A hand-turned sleeve locks a drone's folding arm by closing over two half-round shells that meet on the arm's upright middle plane. Measured outward from the pivot, the fixed flange ends at 10 mm. Right-hand ridges, 47 mm across, 41.6 mm at the root, with 6 mm pitch and 30 degree flanks, run for four turns from 15.5 to 39.5 mm. A taper falls from 41.6 mm across at 54 mm to 40.6 mm at 61.2 mm, and the shells end at 62 mm. Beyond them the sleeve slides back on a 40 mm tube, as far as a hose clip at 148 mm, and must then clear the shells. Flight bends the joint with 58 N m, amid dust and pesticide; 12,000 are needed a year.

The joint must have no play, so the sleeve has, 38 to 48 mm from its mouth, an inside cone of about 4 degrees that matches the shells' taper and squeezes them together. Its slope is shallow enough for friction to hold it against vibration. The cone seats while the mouth is still 3.5 mm short of the flange, so the turning force goes into the squeeze.

It is 62 mm long, well under the 86 mm between shells and clip. The thread takes 27 mm, or 4.5 turns, with 0.6 mm of play across so that dust does not jam it.

PA6-GF30 is moulded with a plain bore, and the thread is cut on a lathe. That avoids an unscrewing core in the mould, but asks for a 9 mm relief where the tool runs out. The body is about 54 mm across, which leaves 2.4 to 2.6 mm between the thread's groove and the thirty flutes outside. These are 0.7 mm deep and give wet hands a grip.

CAD program (FreeCAD, mm):

```python
"""Lock sleeve. z = 0 at its mouth, which faces the flange and stands 13.5 mm from the pivot when locked; z runs outward along the arm. Its thread is cut after moulding"""

import math
import FreeCAD as App
import Part
from FreeCAD import Vector

DRAFT = 0.7
COARSE_FLANK, COARSE_TIP = 30, 0.2  # the lock's thread: flank angle, and the ridge tip's share of the pitch
GROOVE_DEEPER, GROOVE_WIDER = 0.3, 0.2  # the sleeve's groove against the shells' ridges: 0.6 of play across, 0.55 along
RUN_OUT, RELIEF_WIDER = 1.5, 0.2  # relief behind a cut thread: pitches long, and wider than the groove
ORIGIN, Z = Vector(0, 0, 0), Vector(0, 0, 1)
CRADLE_END = 62
LOCK_D = 47
LOCK_CORE = 20.8
LOCK_PITCH = 6
LOCK_FIRST = 17  # middle of the first ridge on the arm's root
CONE_START, CONE_R = 54, 20.3  # the taper that the sleeve squeezes; its friction keeps the sleeve from shaking loose
SLEEVE_R, SLEEVE_L, SLEEVE_THREAD, SLEEVE_FLUTES = 27.2, 62, 27, 30
SLEEVE_X, SLEEVE_LOCKED = 74, 13.5


def tan(angle):
    return math.tan(math.radians(angle))


def rect(x0, x1, y0, y1):
    return [(x0, y0), (x1, y0), (x1, y1), (x0, y1)]


def outline(corners):
    """A wire in the xz plane through corners (x, z) or (x, z, radius)."""
    points, bends = [Vector(c[0], 0, c[1]) for c in corners], []
    for k, point in enumerate(points):
        if len(corners[k]) < 3:
            bends.append((point,))
            continue
        a = (point - points[k - 1]).normalize()
        b = (points[(k + 1) % len(points)] - point).normalize()
        turn = a.getAngle(b)
        radius = corners[k][2]
        run = radius * math.tan(turn / 2)
        middle = point + (b - a).normalize() * (radius / math.cos(turn / 2) - radius)
        bends.append((point - a * run, middle, point + b * run))
    edges = []
    for bend, following in zip(bends, bends[1:] + bends[:1]):
        if len(bend) == 3:
            edges.append(Part.Arc(*bend).toShape())
        edges.append(Part.LineSegment(bend[-1], following[0]).toShape())
    return Part.Wire(edges)


def turned(profile):
    """A profile of corners (radius, z), revolved about z."""
    return Part.Face(outline(profile)).revolve(ORIGIN, Z, 360)


def coarse_thread(root, d, pitch, start, count):
    """Half turns of the groove that a right-hand thread's ridge runs in. The first one's middle lies on +y at z = start."""
    foot, crest = root - 0.4, d / 2 + GROOVE_DEEPER
    tip = (COARSE_TIP * pitch + GROOVE_WIDER) / 2
    base = tip + (crest - foot) * tan(COARSE_FLANK)
    section = outline([(foot, -base), (crest, -tip), (crest, tip), (foot, base)])
    helix = Part.Wire(Part.makeHelix(pitch, pitch / 2, foot))
    half_turn = helix.makePipeShell([section], True, True)
    return [half_turn.rotated(ORIGIN, Z, 180 * k).translated(Vector(0, 0, start + pitch * (k - 0.5) / 2)) for k in range(count)]


def cut_thread(moulding, root, d, pitch, phase, mouth, end):
    """The moulding with its inside thread from mouth to end, and the relief behind it. The groove passes +y at z = phase."""
    start = mouth - pitch + (phase - mouth) % pitch - pitch
    halves = [half for half in coarse_thread(root, d, pitch, start, math.ceil(2 * (end - start) / pitch) + 2) if half.BoundBox.ZMax > mouth]
    nut = moulding.cut(turned(rect(root, d / 2 + GROOVE_DEEPER + RELIEF_WIDER / 2, end, end + RUN_OUT * pitch)))
    for half in halves:
        nut = nut.cut(half)
    return nut


def flutes(radius, z0, z1, count, width, depth):
    """Grip grooves round a drafted collar; they run out at its narrow end."""
    slope = width / 2 / (1 + depth)

    def section(z):
        spread = (z - z0) * tan(DRAFT)
        x0, x1 = -depth - spread, 1 + spread
        y0, y1 = [width / 4 + slope * (x + depth) + spread * math.hypot(1, slope) for x in (x0, x1)]
        return Part.makePolygon([Vector(x0, -y0, z), Vector(x1, -y1, z), Vector(x1, y1, z), Vector(x0, y0, z), Vector(x0, -y0, z)])

    groove = Part.makeLoft([section(z0), section(z1)], True, True)
    groove = groove.translated(Vector(radius - z0 * tan(DRAFT), 0, 0))
    return [groove.rotated(ORIGIN, Z, 360 * (k + 0.5) / count) for k in range(count)]


SLEEVE_CUT = dict(root=LOCK_CORE, d=LOCK_D, pitch=LOCK_PITCH, phase=LOCK_FIRST - SLEEVE_X, mouth=0, end=SLEEVE_THREAD)


def sleeve_moulding():
    grip = 41
    seat = CRADLE_END - 0.8 - SLEEVE_LOCKED
    run = (CRADLE_END - 0.8 - CONE_START) / (LOCK_CORE - CONE_R)
    bore = [(CONE_R - 0.14, SLEEVE_L), (CONE_R, seat), (CONE_R + 0.7, seat - 0.7 * run), (LOCK_CORE + 0.55, 1.5), (LOCK_CORE + 2, 0)]
    sleeve = turned([(SLEEVE_R + 0.4, 0), (SLEEVE_R + 0.3, 2.5), (SLEEVE_R, 3), (SLEEVE_R - 0.5, grip, 20), (23.4, SLEEVE_L - 7, 10), (23.2, SLEEVE_L, 1), *bore])
    return sleeve.cut(flutes(SLEEVE_R, 5, grip + 12, SLEEVE_FLUTES, 2, 0.7))


result = cut_thread(sleeve_moulding(), **SLEEVE_CUT)
Part.show(result)
```
